A painted aluminium knob on a gas regulator is held by a screw at the bottom of a central well, and this cover hides it. The knob's top has a recess of 20.5 mm diameter and 2 mm depth, to be filled flush; from the recess floor, the 14 mm well leads down, and the screw's head begins 8.7 mm below that floor. The cover must stay put by itself while the knob is turned by hand, yet a fitter has to lift it out from above with a blade 1.5 mm wide and 0.5 thick, and push it back in afterwards; it works in dry air at 5 to 50 °C, and 1,000 are used a year.

The cover should hold without glue or screws and still come out again. Its spigot is 14.1 across in a 14 mm well, knurled, and 2.5 long, which keeps it far above the screw's head. It is hollow, with a wall of about 1.5, so it can give inward as it is pressed in. Acetal suits this: it is springy, slides well and is softer than the aluminium.

A flush disc with 0.1 clearance offers nothing to grip. A notch 3 wide is therefore milled 1.4 into the rim. The rim is 1.4 thick and stands 0.6 above the recess floor, on a foot of 16 diameter. The 0.5 blade goes down the notch, and leaning it outward brings its tip under the rim.

The rest is round, so at 1,000 a year it is turned from rod, knurled and parted off, without a mould.

CAD program (build123d, mm):

```python
"""Knob cap. It hides the knob's screw. Its hollow spigot is knurled, and a blade gets under its rim at the notch.
Heights count from the underside of the regulator's flange; the floor of the knob's recess lies at 117.5."""

from build123d import *

DOWN = (0, 0, -1)
EDGE = 0.3
KNOB_TOP = 119.5
CAP_D = 20.5
WELL_D = 14
CAP_T = 2
CAP_SPIGOT = 2.5
PRY_D = 3
PRY_GAP = 0.6
PRY_NOTCH = (0, CAP_D / 2), (0, CAP_D / 2 + PRY_D)


def turned(z, outside, inside=(), edge=EDGE):
    """Revolves steps of (diameter, top[, chamfer]) that rise from z, and chamfers their outer corners."""
    def corners(steps):
        tops = [z] + [s[1] for s in steps]
        return [(Vector(d / 2, h), c[0] if c else edge) for (d, top, *c), low in zip(steps, tops) for h in (low, top)]

    ring = corners(outside) + corners(inside or [(0, outside[-1][1])])[::-1]
    points = []
    for (a, _), (b, size), (c, _) in zip(ring[-1:] + ring, ring, ring[1:] + ring):
        if b.X > 0 and size and (b - a).cross(c - b).Z > 0:
            size = min(size, 0.45 * (a - b).length, 0.45 * (c - b).length)
            points += [b + (a - b).normalized() * size, b + (c - b).normalized() * size]
        else:
            points.append(b)
    with BuildSketch(Plane.XZ) as section:
        Polygon(*points, align=None)
    revolve(section.sketch, Axis.Z)


def slot(a, b, width, z, depth):
    """A milled groove from a to b, down from z."""
    with BuildSketch(Plane.XY.offset(z)) as waste:
        SlotCenterPoint((Vector(a) + Vector(b)) / 2, b, width)
    extrude(waste.sketch, depth, dir=DOWN, mode=Mode.SUBTRACT)


floor = KNOB_TOP - CAP_T
with BuildPart() as p:
    turned(floor - CAP_SPIGOT, [(WELL_D + 0.1, floor), (WELL_D + 2, floor + PRY_GAP, 0), (CAP_D - 0.2, KNOB_TOP, 0)], [(WELL_D - 3, floor, 0), (0, KNOB_TOP)])
    slot(*PRY_NOTCH, PRY_D, KNOB_TOP, CAP_T)

result = p.part
```
